- Half of the elbow that leads a pool robot's pump flow, about 10 m³/h, from propeller to outlet.
- Datum: middle of the pump shaft; x along it, z up. This half lies at +y and meets the other at y = 0.
- The other half has holes 2.6 mm across and 2.5 deep at (x, z) = (101, 36) and (139, -35.5).
- Propeller: 59.6 mm across, from x = 95 to 101.
- Pump cap: post faces at x = 92; a 3.5 mm screw at y = 41.5, z = 17, and a 3.5 mm dowel, 3 mm long, at y = 41.5, z = -17.
- Outlet: centred at x = 150, z = 33.5 on the shell's skin, 2.5 mm thick, with its axis 50 degrees above level. A foam ring under the skin, 75 to 87 mm across, is squeezed to 2 mm.
- A rotating outlet ring, 69 mm over its hooks, reaches 8 mm below the skin.
- Filter ribs may push up at x = 93, from z = -37, and at x = 139, from z = -39.3.
- Under the shell, out of the sun. 40,000 a year.

An elbow with a flared mouth and a wide socket is awkward to core in one piece. Split along the plane of both axes, each half lifts straight off its core. ABS moulds true, glues well and is shaded here from the sun.

The passage has a 62 mm bore at the elbow and widens by 0.6 degrees along both legs. That leaves about 1.4 mm round the propeller. The mouth flares by 3 mm on the radius, so water enters smoothly. The wall is 2.5 mm.

At the outlet the bore opens to about 71 mm, which clears the hooks of the turning ring. The rim there spreads to 87 mm and presses the foam against the shell.

A 3 mm ear sits on the cap's post faces, with 3.8 mm holes for the screw and the dowel. These run along the shaft, across the mould's pull, so a slide at the mouth end must form them. Two pegs, 2.4 mm across and 2 mm long, line up the halves for gluing. The lower peg's boss also gives the filter rib at x = 139 a firm place to stop, and the underside of the mouth, at z = -36.5, stops the one at x = 93.

The model, in CadQuery:

```python
"""Left duct half."""

import math
import cadquery as cq

WALL = 2.5
CLEAR = 3.8
PAD_X = 150
PAD_Z = 171.5
PAD_TILT = 40
DUCT_R = 31
FOAM_OD = 87
FOAM_SQUEEZED = 2
PUMP_Z = 138
CAPSULE_HALF = 64
CAP_POST = 28
DUCT_POST_Y, DUCT_POST_Z = 41.5, 17
DUCT_EAR_T, DUCT_PEGS = 3, ((101, 36), (139, -35.5))
ELBOW = (PAD_Z - PUMP_Z) / math.cos(math.radians(PAD_TILT))  # from the pad down the jet's axis to the pump's axis
ELBOW_X = PAD_X - ELBOW * math.sin(math.radians(PAD_TILT))
MOUTH_X = CAPSULE_HALF + CAP_POST


def slope(degrees):
    return math.tan(math.radians(degrees))


def rod(x, z, d, y, draft):
    """A round feature of diameter d on the seam that narrows by its draft on the way to y."""
    h = abs(y)
    return cq.Solid.makeCone(d / 2, d / 2 - h * slope(draft), h, cq.Vector(x, 0, z), cq.Vector(0, y / h, 0))


def turned(points, tilt):
    """The +y half of a section (r, z) revolved about z, tilted about the elbow."""
    return (
        cq.Workplane("XZ")
        .polyline(points)
        .close()
        .revolve(180, (0, 0, 0), (0, 1, 0))
        .rotate((0, 0, 0), (0, 1, 0), tilt)
        .translate((ELBOW_X, 0, 0))
    )


DUCT_TOP = ELBOW - WALL - FOAM_SQUEEZED + 0.2  # along the jet from the elbow
JET = cq.Location((ELBOW_X, 0, 0), (0, 1, 0), PAD_TILT)
MITRE = cq.Plane(
    origin=(ELBOW_X, 0, 0),
    xDir=(0, 1, 0),
    normal=(math.sin(math.radians(PAD_TILT)) + 1, 0, math.cos(math.radians(PAD_TILT))),
)


def elbow(intake, jet):
    """Two revolved legs, mitred where the pump's axis meets the jet's."""
    jet_side = cq.Workplane(MITRE).rect(300, 300).extrude(200)
    intake_leg, jet_leg = (
        turned([(0, -20), *section, (0, section[-1][1])], tilt)
        for section, tilt in ((intake, -90), (jet, PAD_TILT))
    )
    return intake_leg.cut(jet_side).union(jet_leg.intersect(jet_side))


def duct_form(inset):
    """The duct's outside (0) or its passage (WALL)."""
    r, mouth, top = DUCT_R + WALL - inset, ELBOW_X - MOUTH_X, DUCT_TOP

    def cone(s):
        return (r + s * slope(0.6), s)

    if inset:
        flare = [cone(mouth - 3), (r + 3, mouth)]
        socket = [cone(top - 11), (r + 4.6, top - 6), (r + 4.7, top)]
    else:
        flare = [cone(mouth - 5), (r + 3, mouth - 2), (r + 3, mouth)]
        socket = [
            cone(top - 12),
            (r + 4.5, top - 7),
            (r + 4.6, top - 2.8),
            (FOAM_OD / 2, top - 2.2),
            (FOAM_OD / 2, top),
        ]
    return elbow([cone(-20), *flare], [cone(-20), *socket])


def duct_half():
    """The +y half of the front duct, about the middle of the shaft."""
    y, z = DUCT_POST_Y, DUCT_POST_Z

    # the ear, drafted towards its edge
    ear = (
        cq.Workplane("YZ", origin=(MOUTH_X, 0, 0))
        .polyline([
            (0, -z - 7),
            (25, -z - 7),
            (y + 4.5, -z - 4.5),
            (y + 4.8, 0),
            (y + 4.5, z + 4.5),
            (25, z + 7),
            (0, z + 7),
        ])
        .close()
        .extrude(DUCT_EAR_T + 1)
        .edges("|X")
        .filter(lambda e: abs(e.Center().y - (y + 4.5)) < 0.01)
        .fillet(4)
    )
    draft = (
        cq.Workplane("XY")
        .polyline([
            (MOUTH_X, 0),
            (MOUTH_X + DUCT_EAR_T + y * slope(0.6), 0),
            (MOUTH_X + DUCT_EAR_T + (y - 60) * slope(0.6), 60),
            (MOUTH_X, 60),
        ])
        .close()
        .extrude(40, both=True)
    )
    duct = duct_form(0).union(ear.intersect(draft))

    for px, pz in DUCT_PEGS:
        duct = duct.union(cq.Workplane(obj=rod(px, pz, 6.5, 2.5, 2)))
    duct = duct.cut(duct_form(WALL))

    # the top face, drafted away from the seam
    top = cq.Plane(JET * cq.Location((0, 0, DUCT_TOP)) * cq.Location((0, 0, 0), (1, 0, 0), -0.6))
    duct = duct.cut(cq.Workplane(top).rect(200, 200).extrude(20))

    holes = (
        cq.Workplane("YZ", origin=(MOUTH_X, 0, 0))
        .pushPoints([(y, -z), (y, z)])
        .circle(CLEAR / 2)
        .extrude(DUCT_EAR_T + 1)
    )
    return duct.cut(holes)


duct = duct_half()
for px, pz in DUCT_PEGS:
    duct = duct.union(cq.Workplane(obj=rod(px, pz, 2.4, -2, 3)))

result = duct
```
